To suit a matching coil to different plasma chambers, up to five of its turns are shorted by clamping six neighbouring passes of tube between an inner jaw and the part wanted here, which lies along the outside of the coil. The tube is 5 mm thick at 8.5 mm pitch with its crests on a 34.5 mm radius, and the jaw has five M3 threads, one on its middle and others 8.5 and 17 mm to each side, that line up with the gaps between passes. It carries the coil's 10 A peak at 13.56 MHz plus the current induced in the shorted turns, is reset by hand with the lid off, sometimes overhanging the coil's end to short fewer turns, and has an earthed cover 19 mm above the crests; the yearly need is 300.

This is the outer half of a clamp that is also a conductor. It is a flat bar, laser cut from 3.04 mm brass and silver plated, so the contact faces stay conductive each time the link is moved.

- **Length:** six passes span 5 × 8.5 + 5 = 47.5 mm over the tubes. The bar is 48.5 mm long and covers the outer two with 0.5 mm to spare at each end.
- **Holes:** five 3.4 mm holes at 8.5 mm pitch match the jaw, so screws can pass through the 3.5 mm gaps between tubes. When the bar overhangs the coil to short fewer turns, there are still holes over the gaps that remain.
- **Thickness:** the current needs only the surface. The thickness is there to spread the screws' pull over the passes between them; at half of it the bar would have an eighth of the stiffness.
- **Edges:** the bar is 10 mm wide with 1.5 mm corner radii. It lies flat on the crests and leaves 16 mm to the cover, before the screw heads.

CAD program (CadQuery, mm):

```python
"""Shorting bar."""

import cadquery as cq

CLEAR_M3 = 3.4
COIL_PITCH = 8.5
LINK_W, LINK_T, LINK_TURNS, LINK_END = 10, 3.04, 5, 3  # shorting link
LINK_HOLES = [((i - (LINK_TURNS - 1) / 2) * COIL_PITCH, 0) for i in range(LINK_TURNS)]
hole = CLEAR_M3

bar = (
    cq.Workplane("XY")
    .box(LINK_TURNS * COIL_PITCH + 2 * LINK_END, LINK_W, LINK_T, centered=(True, True, False))
    .edges("|Z")
    .fillet(1.5)
    .faces(">Z")
    .workplane(origin=(0, 0, LINK_T))
    .pushPoints(LINK_HOLES)
    .hole(hole)
)

result = bar
```
